The rear half of a wire feeder needs a cover; the front half is closed by a door. Yearly need: 40.

Measure x from the mast that carries the feeder, y from the feeder's middle and z from the tray's underside.

- The door ends at x = 197, is 260 mm wide and reaches z = 218. The cover continues its shape.
- The tray is 257 mm wide outside, with sides 46 mm high, and ends at x = 251. Its sides have M4 threads at z = 34: one on the -y side at x = 205.5, two on the +y side at x = 210 and 240.
- The motor lies at z = 104.5: 76 mm across to x = 259, then 48 mm across to x = 285.
- A gas port, 26 mm across, faces -y at x = 230, z = 114, and reaches y = -124. It must stay accessible with the cover on.
- A pipe leaves under the cover; its top is at z = 20.
- Spatter falls on it. No press tools.

The cover carries no load, so 1.5 mm DC01 sheet is enough, and folding it into a box gives the stiffness. One laser-cut blank makes top, sloped corner, back and both ends with four bends: the back first, then the ends. Nothing needs welding; the back and the slope stop 1.5 mm short of the end walls' inner faces, which leaves room to fold.

It starts 2 mm behind the door and ends at x = 310, about 23 mm behind the motor. The lower edge is at z = 22, just over the pipe. Inside width is 257 mm, the same as the tray's outside, so the ends spring over its sides and three screws hold them. Their holes are 5 mm for M4, to take up bending error.

A slot 54 mm wide, open at the bottom, is cut in the -y end only. It reaches 5 mm above the gas port and lets a spanner in. The cut edges are broken by 0.3 mm, by hand, then the hood is painted.

CAD program (build123d, mm):

```python
"""Feeder hood. Here the mast's face lies at x = 206 and the tray's underside at z = 748: take these off to get the brief's x and z. y is the brief's."""

from build123d import *

SHEET_BREAK = 0.3
CLEAR = {3: 3.4, 4: 4.5, 5: 5.5, 6: 6.6, 8: 9, 10: 11, 12: 13.5}
FEEDER_W, FEEDER_Z, FEEDER_SHEET = 260, (770, 966), 1.5
HOOD_X = (405, 516)
HOOD_SLOPE = 42
HOOD_SLOT = (418, 472, 880)
FEEDER_SCREW_Z = 782
HOOD_SCREWS = [(411.5, -1), (416, 1), (446, 1)]
DOWN = (Align.CENTER, Align.CENTER, Align.MAX)


def outline(*corners):
    """A flat outline, from corners (x, y) or (x, y, radius)."""
    with BuildSketch() as flat:
        with BuildLine():
            Polyline(*[c[:2] for c in corners], close=True)
        make_face()
        for x, y, radius in (c for c in corners if len(c) > 2):
            fillet(flat.vertices().sort_by_distance((x, y, 0))[0], radius)
    return flat.sketch


def folded(t, *corners, radius=None):
    """The section of bent sheet: corners lie on its outer face, anticlockwise; the inside radius is one thickness unless given."""
    radius, points = radius or t, [Vector(c) for c in corners]
    normals = [(b - a).normalized().rotate(Axis.Z, 90) for a, b in zip(points, points[1:])]
    inward = [normals[0], *[(a + b) / (1 + a.dot(b)) for a, b in zip(normals, normals[1:])], normals[-1]]
    inner = [p + n * t for p, n in zip(points, inward)]
    side = lambda line, r: [(p.X, p.Y, r) if 0 < k < len(line) - 1 else (p.X, p.Y) for k, p in enumerate(line)]
    return outline(*side(points, radius + t), *side(inner[::-1], radius))


def drill(places, d, depth):
    with Locations(*places):
        Cylinder(d / 2, depth, align=DOWN, mode=Mode.SUBTRACT)


def break_sheet(sheet, t, size):
    """Chamfers both rims of the cuts in bent sheet, but for screw holes and the bends' ends in a closed corner."""
    cuts = [f for f in sheet.faces() if any(abs(e.length - t) < 1e-6 for e in f.edges()) and f.area < t * sum(e.length for e in f.edges()) / 2]
    edges = [e for f in cuts for e in f.edges()]
    rims = [e for f in cuts if f.area > 4 * t * t for e in f.edges() if sum(e.is_same(other) for other in edges) == 1]
    if size:
        chamfer([e for e in rims if not (e.is_closed and e.radius < CLEAR[4])], size)


def cover_screws(screws, y):
    return [Pos(x, side * y, FEEDER_SCREW_Z) * Rot(-side * 90, 0, 0) for x, side in screws]


def feeder_cover(profile, side, screws):
    """A sheet that runs over the top and down one side, with both ends folded down from the top."""
    t, (z0, z1), y = FEEDER_SHEET, FEEDER_Z, FEEDER_W / 2
    x0, x1 = sorted(x for x, z in side if z == z1)
    with BuildPart() as cover:
        extrude(Plane.XZ * folded(t, *profile), y - 2 * t, both=True)
        extrude(Plane.YZ.offset(x0) * folded(t, (y, z1 - 3 * t), (y, z1), (-y, z1), (-y, z1 - 3 * t)), x1 - x0)
        for offset in (-y, y - t):
            extrude(Plane.XZ.offset(offset) * outline(*[(x, min(z, z1 - 3 * t)) for x, z in side]), t, dir=(0, -1, 0))
        drill(cover_screws(screws, y), CLEAR[4] + 0.5, t)
    return cover.part


edge = SHEET_BREAK

(x0, x1), (z0, z1), s = HOOD_X, FEEDER_Z, HOOD_SLOPE
left, right, top = HOOD_SLOT
with BuildPart() as hood:
    add(feeder_cover([(x1, z0), (x1, z1 - s), (x1 - s, z1), (x0, z1)], [(x0, z0), (x1, z0), (x1, z1 - s - 4), (x1 - s - 4, z1), (x0, z1)], HOOD_SCREWS))
    extrude(Plane.XZ * outline((left, z0 - 1), (right, z0 - 1), (right, top, 12), (left, top, 12)), FEEDER_W, mode=Mode.SUBTRACT)
    break_sheet(hood, FEEDER_SHEET, edge)

result = hood.part
```
